The front housing of a remote-controlled skate holds its motor driver and control board. It needs a removable top.

Datum: the chassis front plate's face, on the centreline; forward is negative.

- Housing outline: 620 wide at 0, narrowing evenly to 380 at −194.
- Its front and slanted walls carry flat inward flanges, 28 mm wide. The rear wall has one tab at the same height, 60 mm wide, in the middle. Beside the tab this wall ends 7 mm lower; the front plate behind it reaches the flanges' height. The side flanges end 0.5 mm short of the front plate, and further from it at their outer corners.
- M5 nuts sit under the flanges at (0, −16), (±277, −16) and (±174, −182).
- The chassis deck stands 12 mm higher, directly behind 0.
- Chains and slings slide over the top; bare scratches must not rust.
- Keep dust and dropped swarf off the electronics. No hosing down.
- The lid must not stick out past the housing, where it could cut a hand.
- 300 a year.

The flanges already give a flat seat along the front and sides, and the tab one at the rear, so the lid can be a flat sheet with no folds. Laser cutting handles the tapered outline at this volume without a tool.

I choose 1.5 mm stainless 304, polished. A chain may mark it, but there is no coating to break and rust under.

The outline follows the housing, set back 2 mm from the front and slanted sides. That keeps the sheet within the housing's outline, but it lies on top of the flanges, so its edge stands 1.5 mm proud and a hand or sling that slides over the top meets it. Left square from the laser, this edge could cut both, so the lid is deburred all round and has a 0.5 mm radius on its upper edge. At the rear it stops 0.5 mm short of the datum, so it drops in beside the deck without jamming. That makes it about 615 mm wide at the rear, 378 at the front and 191.5 deep, with 2 mm corner radii.

Five 5.5 mm holes match the nuts. The middle one holds down the long rear edge, which would otherwise span 554 mm between screws.

The 0.5 mm gap behind that edge opens into the housing on both sides of the tab, and left open it would let in dust and fine swarf. I close it with a strip of self-adhesive foam, 10 mm wide and 5 mm thick, under the rear edge from the tab to each side flange, standing out 2 mm behind the sheet so that it presses on the front plate even if the gap comes out 1 mm wide. The strip can't reach the slots between the side flanges' ends and the front plate, about 30 mm long on each side: fill these with sealant once the housing is bolted on, wiped flush with the flanges and left to cure before the lid goes on.

CAD program (CadQuery, mm):

```python
"""Nose lid."""

from math import atan2, degrees, radians, tan
import cadquery as cq

HALF_W = 310
COVER_T, COVER_GAP = 1.5, 0.5  # a foam strip under the rear edge closes the gap
CLEAR = {3: 3.4, 4: 4.5, 5: 5.5, 6: 6.6, 8: 9, 10: 11}
NOSE_L = 194
NOSE_HALF_W = 190
CHEEK_ANGLE = degrees(atan2(NOSE_L, HALF_W - NOSE_HALF_W))
NOSE_LID_INSET = 2
NOSE_LID_EDGE = 0.5  # radius of the upper edge, which hands and slings slide over
NOSE_LID_SCREWS = [(-277, -16), (0, -16), (277, -16), (-174, -182), (174, -182)]


def nose_plan(inset, rear):
    """The +x half of the nose's plan at an inset from its faces, ending at y = rear."""
    x = NOSE_HALF_W - inset * tan(radians(CHEEK_ANGLE / 2))
    y = -NOSE_L + inset
    return [(x, y), (x + (rear - y) / tan(radians(CHEEK_ANGLE)), rear)]


half = nose_plan(NOSE_LID_INSET, -COVER_GAP)

lid = (
    cq.Workplane("XY")
    .polyline([*half, *[(-x, y) for x, y in reversed(half)]])
    .close()
    .extrude(COVER_T)
    .edges("|Z")
    .fillet(2)
    .faces(">Z")
    .edges()
    .fillet(NOSE_LID_EDGE)
    .faces(">Z")
    .workplane(origin=(0, 0, COVER_T))
    .pushPoints(NOSE_LID_SCREWS)
    .hole(CLEAR[5])
)

result = lid
```
